Swinging arm that carries one drive wheel and one front caster of a transport robot. Datum: the wheel axle.

- Pivot: a steel hub, Ø42, 155 mm ahead and 55 mm up. Swing ±3°.
- Stop: a fixed pin in a rubber sleeve, Ø22, 71 mm above the axle, must end the swing both ways.
- Inner face: servo with Ø50 × 3 pilot, four M5 on Ø70.
- Outer face: hub reducer, Ø100, with Ø50 × 5 pilot, six M6 threads on Ø86.
- Caster pad: 84 mm long, centred 295 mm ahead; the arm stands on its top, 37 mm up. The caster swivels about the pad's middle, 22.5 mm inboard of the middle of the arm's thickness.
- The floor opening round the axle is 144 mm long.
- Load: 2.6 kN, all of it on the caster if the wheel hangs over a hole. The caster touches the floor 25 mm from its swivel: behind, ahead or to either side, as it turns.
- 600 a year.

Everything this arm joins meets one plane, so it can be a flat plate: 15 mm S235, laser-cut, with hub and caster pad welded on. The thickness also takes both pilots, 3 and 5 mm deep, in one Ø50 bore, which keeps servo and reducer in line. A laser-cut hole is too rough and tapered for that, so it is cut undersize and bored to 50 H7 after welding.

With the whole 2.6 kN on the caster, the weakest section is just behind the pad, where the arm is about 36 mm deep. The floor contact is 82 mm away, so 213 Nm give about 64 MPa. Twist is worse: with the caster turned inboard, the contact lies 47.5 mm beside the arm's middle, and 124 Nm give about 60 MPa of shear. With the 45 MPa of bending that then remain, this makes about 113 MPa, half of the 235 MPa at which the plate yields. The arm deepens to 68 mm round the hub, to make up for the 42.4 mm hole.

Round the axle the end has a radius of 52 mm, enough to back the Ø100 reducer and still clear the floor opening. The stop pin is 156 mm from the pivot and moves 8 mm each way in 3°, so its hole is Ø38.3. Servo holes are tapped; reducer holes are clear.

The part in FreeCAD (millimetres):

```python
"""Rocker. Drawn with x along the robot, the front at -x, and y up from the floor; the wheel's axle stands at x = 0, y = 75."""

import math
import FreeCAD as App
import Part
from FreeCAD import Vector

AXLE_Z, SWING = 75, 3
ROCKER_PIVOT = (-155, 130)
ARM_T = 15
ARM_END_R = 52
ARM_BOSS = 35
HUB_D = 42
BUFFER_D = 22
ROCKER_STOP = (0, 146)
WELD_PLAY = 0.4
FRONT_CASTER = (200, -295)
CASTER_H = 102
CASTER_PAD = (104, 84, 10)
PAD_TOP = CASTER_H + CASTER_PAD[2]
SERVO_PILOT = 50
SERVO_PCD = 70
REDUCER_PCD = 86
CLEAR = {3: 3.4, 4: 4.5, 5: 5.5, 6: 6.6, 8: 9, 12: 13.5}


def polar(diameter, count, start=0, x=0, y=0):
    """Points on a bolt circle."""
    turns = [math.radians(start + 360 * k / count) for k in range(count)]
    return [(x + diameter / 2 * math.cos(t), y + diameter / 2 * math.sin(t)) for t in turns]


def bore(part, points, diameter, z0, z1):
    """Holes along z in the part that is being built."""
    for x, y in points:
        part = part.cut(Part.makeCylinder(diameter / 2, z1 - z0, Vector(x, y, z0)))
    return part


def outline(points, radii):
    """The edges of an open polygon with rounded corners: one radius each, 0 at both ends."""
    points = [Vector(x, y, 0) for x, y in points]
    edges, last = [], points[0]
    for k in range(1, len(points)):
        point, radius = points[k], radii[k]
        if not radius:
            edges.append(Part.LineSegment(last, point).toShape())
            last = point
            continue
        back = (points[k - 1] - point).normalize()
        ahead = (points[k + 1] - point).normalize()
        half = back.getAngle(ahead) / 2
        reach = radius / math.tan(half)
        start, end = point + back * reach, point + ahead * reach
        middle = point + (back + ahead).normalize() * (radius / math.sin(half) - radius)
        edges.append(Part.LineSegment(last, start).toShape())
        edges.append(Part.Arc(start, middle, end).toShape())
        last = end
    return edges


def countersink(part, points, diameter, face, hole):
    """90 degree countersinks in the top face."""
    depth = (diameter - hole) / 2
    for x, y in points:
        part = part.cut(Part.makeCone(hole / 2, diameter / 2, depth, Vector(x, y, face - depth)))
    return part


def arm_holes(part, pivot, *stops):
    """The seat of an arm's hub, and for each stop pin the hole that meets its buffer at both ends of the swing."""
    part = bore(part, [pivot], HUB_D + WELD_PLAY, 0, ARM_T)
    for stop in stops:
        part = bore(part, [stop], round(BUFFER_D + 2 * math.dist(pivot, stop) * math.sin(math.radians(SWING)), 1), 0, ARM_T)
    return part


(y, z), crown = ROCKER_PIVOT, ROCKER_STOP[1] + 32
tip, heel = FRONT_CASTER[1] - CASTER_PAD[1] / 2 + 6, FRONT_CASTER[1] + CASTER_PAD[1] / 2 + 15

# The rear edge runs from (ARM_END_R, AXLE_Z) to (29, crown) and leaves the round end here
dx, dy = 29 - ARM_END_R, crown - AXLE_Z
t = -2 * ARM_END_R * dx / (dx ** 2 + dy ** 2)
leave = (ARM_END_R + t * dx, AXLE_Z + t * dy)

edges = outline([leave, (29, crown), (-22, crown), (-48, z + 20), (y, z + ARM_BOSS), (tip + 20, PAD_TOP + 22), (tip, PAD_TOP + 10),
                 (tip, PAD_TOP), (heel, PAD_TOP), (y, z - ARM_BOSS), (-ARM_END_R, z - 24), (-ARM_END_R, AXLE_Z)],
                [0, 28, 28, 25, 80, 10, 0, 0, 40, 80, 15, 0])
edges.append(Part.Arc(Vector(-ARM_END_R, AXLE_Z, 0), Vector(0, AXLE_Z - ARM_END_R, 0), Vector(*leave, 0)).toShape())

rocker = Part.Face(Part.Wire(edges)).extrude(Vector(0, 0, ARM_T))
rocker = bore(rocker, [(0, AXLE_Z)], SERVO_PILOT, 0, ARM_T)
rocker = countersink(rocker, [(0, AXLE_Z)], SERVO_PILOT + 1, ARM_T, SERVO_PILOT)
rocker = bore(rocker, polar(SERVO_PCD, 4, 45, y=AXLE_Z), 5, 0, ARM_T)
rocker = bore(rocker, polar(REDUCER_PCD, 6, y=AXLE_Z), CLEAR[6], 0, ARM_T)
rocker = arm_holes(rocker, ROCKER_PIVOT, ROCKER_STOP)

result = rocker
Part.show(result)
```
